Four level hoops of 6 mm steel rod support an egg-shaped plastic body. This upright ties them together, 30° from the front or back. There its hoops' centre lines lie at these distances from the body's axis:

| Height, mm | Distance, mm |
|---|---|
| 420 | 281 |
| 590 | 358 |
| 1,005 | 330 |
| 1,156 | 259 |

It has to lie inside the hoops, since the skin is bedded on their outside. Between them the body swells, and drives fill its middle, so the upright should follow the wall. The top hoop has no other support than eight such uprights. A 100 N pull on the figure's scarf reaches it there. Four of these per figure, 48 a year.

The top hoop sets the load. Shared by eight uprights, 100 N gives 12.5 N each, on a lever of 151 mm down to the next hoop: 1.9 N m. In 6 mm rod that is 1,890 / 21.2 mm³ = 89 MPa, so 6 mm S235 rod is enough, even at twice that share.

The rod stays in one plane and is made of three tangent arcs: one from the lowest hoop to the second, one over the belly and one up to the top hoop. A set of rollers can bend that with three settings. The middle arc passes about 363 mm from the axis at a height of 800 mm, following the wall and leaving the middle free.

Its centre line runs 6 mm inside the hoops', so rod touches rod at all four crossings for welding. Both ends run 6 mm straight past the last hoop, which gives the welds there something to hold.

The model, in CadQuery:

```python
"""Front rib."""

import math
import cadquery as cq

EGG = [(0, 245), (160, 280), (270, 353), (329, 420), (388, 520), (413, 600), (424, 700), (423, 800), (412, 890), (386, 990), (343, 1090), (295, 1170), (250, 1230), (200, 1280), (115, 1335), (0, 1358)]
ROD = 6
HOOPS = [(420, 315, 274), (590, 398, 350), (1005, 370, 322), (1156, 293, 253)]  # height, half width, half depth; 2 to 5 inside the skin
HOOP_TURN = 35
RIB_TURNS, RIB_BELLY, RIB_PAST = (30, 65), 800, 6


def profile(points):
    """A smooth rising outline, closed at both poles."""
    return cq.Edge.makeSpline([cq.Vector(r, 0, z) for r, z in points], tangents=[cq.Vector(1, 0, 0), cq.Vector(-1, 0, 0)])


egg_radii = [(p.z, p.x) for p in profile(EGG).positions([k / 600 for k in range(601)])]


def egg_r(z):
    (z0, r0), (z1, r1) = next(pair for pair in zip(egg_radii, egg_radii[1:]) if pair[1][0] >= z)
    return r0 + (r1 - r0) * (z - z0) / (z1 - z0)


def hoop_arcs(a, b):
    """An oval of four arcs: the radius at its sides, and at front and back."""
    c, s = math.cos(math.radians(HOOP_TURN)), math.sin(math.radians(HOOP_TURN))
    more = (a - b) / (c + s - 1)
    return a - more * c, a - more * c + more


def hoop_reach(hoop, turn):
    """How far the hoop's centre line lies from the axis, turn degrees from the front."""
    z, a, b = hoop
    small, large = hoop_arcs(a, b)
    way = cq.Vector(math.sin(math.radians(turn)), math.cos(math.radians(turn)), 0)
    joint = cq.Vector(a - small + small * math.cos(math.radians(HOOP_TURN)), small * math.sin(math.radians(HOOP_TURN)), 0)
    centre, r = (cq.Vector(a - small, 0, 0), small) if way.cross(joint).z > 0 else (cq.Vector(0, b - large, 0), large)
    return way.dot(centre) + math.sqrt(r ** 2 - centre.Length ** 2 + way.dot(centre) ** 2)


def rib_path(turn):
    """Three tangent arcs in the xz plane that pass just inside the four hoops."""
    hoops = [cq.Vector(hoop_reach(hoop, turn), 0, hoop[0]) for hoop in HOOPS]
    belly = cq.Vector(hoops[1].x * egg_r(RIB_BELLY) / egg_r(hoops[1].z) - ROD, 0, RIB_BELLY)
    ways = [cq.Vector(0, 0, 1)] * 4
    for _ in range(4):  # each pass sets the rib square to its own slope at the hoops
        low, a, b, high = (p - cq.Vector(way.z, 0, -way.x) * ROD for p, way in zip(hoops, ways))
        middle = cq.Edge.makeThreePointArc(a, belly, b)
        under = cq.Edge.makeTangentArc(a, middle.tangentAt(0) * -1, low)
        over = cq.Edge.makeTangentArc(b, middle.tangentAt(1), high)
        ways = [under.tangentAt(1) * -1, middle.tangentAt(0), middle.tangentAt(1), over.tangentAt(1)]
    return cq.Wire.assembleEdges([
        cq.Edge.makeLine(low - ways[0] * RIB_PAST, low),
        cq.Edge.makeTangentArc(low, ways[0], a),
        middle,
        over,
        cq.Edge.makeLine(high, high + ways[3] * RIB_PAST),
    ])


path = rib_path(RIB_TURNS[0])
d = ROD

result = (
    cq.Workplane(cq.Plane(origin=path.positionAt(0), xDir=(0, 1, 0), normal=path.tangentAt(0)))
    .circle(d / 2)
    .sweep(path, transition="transformed")
)
```
